Between the steel lid and the ground glass rim of a bioreactor we need a ring that takes the clamping force, keeps steel off glass and fixes how far the lid's O-ring is squeezed.

Heights are from the glass rim. The lid's outer underside must come to rest at 3 mm. Inside it a round land reaches down to 0.5 mm; this land is 222 mm across at its lower edge and narrows to 220.8 mm at its root, so that the ring can hang on it when the lid is lifted. The O-ring has a 5 mm cord in a groove whose floor is at 4 mm; its squeeze must stay between 15 and 25%.

The glass rim is flat out to 238 mm diameter. Pads stand 1 mm above it from 243 mm outward. Three nuts press with 3,000 N together. Steam at 121 °C; 300 pieces a year.

Thickness is what matters here. At 3 mm the ring leaves 4 mm for the 5 mm cord, a squeeze of 20%, however hard the nuts are turned. An error of 0.1 mm shifts that by 2 points, so the ring is turned to one thickness all round.

PTFE bears the steam and is soft against glass. Its load is light: 3,000 N on about 5,660 mm² of flat rim is 0.53 MPa.

The bore is a dovetail that follows the lid's land, widening downward from 221.1 to 222.3 mm. To go on, the ring stretches 0.9 mm over the 222 mm edge, only 0.4%, and snaps home. It then lifts off with the lid and can be pulled off for washing. This holds only once the vessel has cooled: on this diameter PTFE grows about 0.024 mm per degree more than the steel, so the 0.9 mm catch is gone near 60 °C, and the ring stays behind on the glass. The lid must be lifted below 40 °C, where about half the catch is left. For this the ring must be turned and measured at 25 °C: between 20 and 25 °C PTFE grows by about 0.4%, here 0.9 mm, so a ring sized at 20 °C would have almost no catch at 25 °C. A short flare at the top of the bore helps it start.

Outside it measures 240 mm, which covers the flat rim and stays inside the pads.

CAD program (build123d, mm):

```python
"""Lid liner. The nuts clamp the lid on the glass through this ring, which alone sets the O-ring's squeeze and keeps the steel 0.5 off the rim.

z = 0 is the ring's top face, against the lid's outer underside; the glass rim is at z = -3. LID_RIM and LID_LAND are depths of the outer underside and of the land below the lid's top face."""

from build123d import *

LID_RIM = 5
LID_LAND = 7.5
LID_LAND_D = 222
LINER_D, LINER_T, LINER_BARB = 240, 3, 0.6


def turned(*profile, mode=Mode.ADD):
    """Revolves corners (diameter, z) about Z into the part being built."""
    with BuildPart() as body:
        with BuildSketch(Plane.XZ):
            with BuildLine():
                Polyline(*dict.fromkeys((d / 2, z) for d, z in profile), close=True)
            make_face()
        revolve(axis=Axis.Z)
    add(body.part, mode=mode)


mouth = LID_LAND_D - 2 * LINER_BARB + 0.1
flare = 2 * LINER_BARB / (LID_LAND - LID_RIM)
with BuildPart() as liner:
    turned((mouth + 0.6, 0), (LINER_D, 0), (LINER_D, -LINER_T), (mouth + flare * LINER_T, -LINER_T), (mouth + flare * 0.4, -0.4))

result = liner.part
```
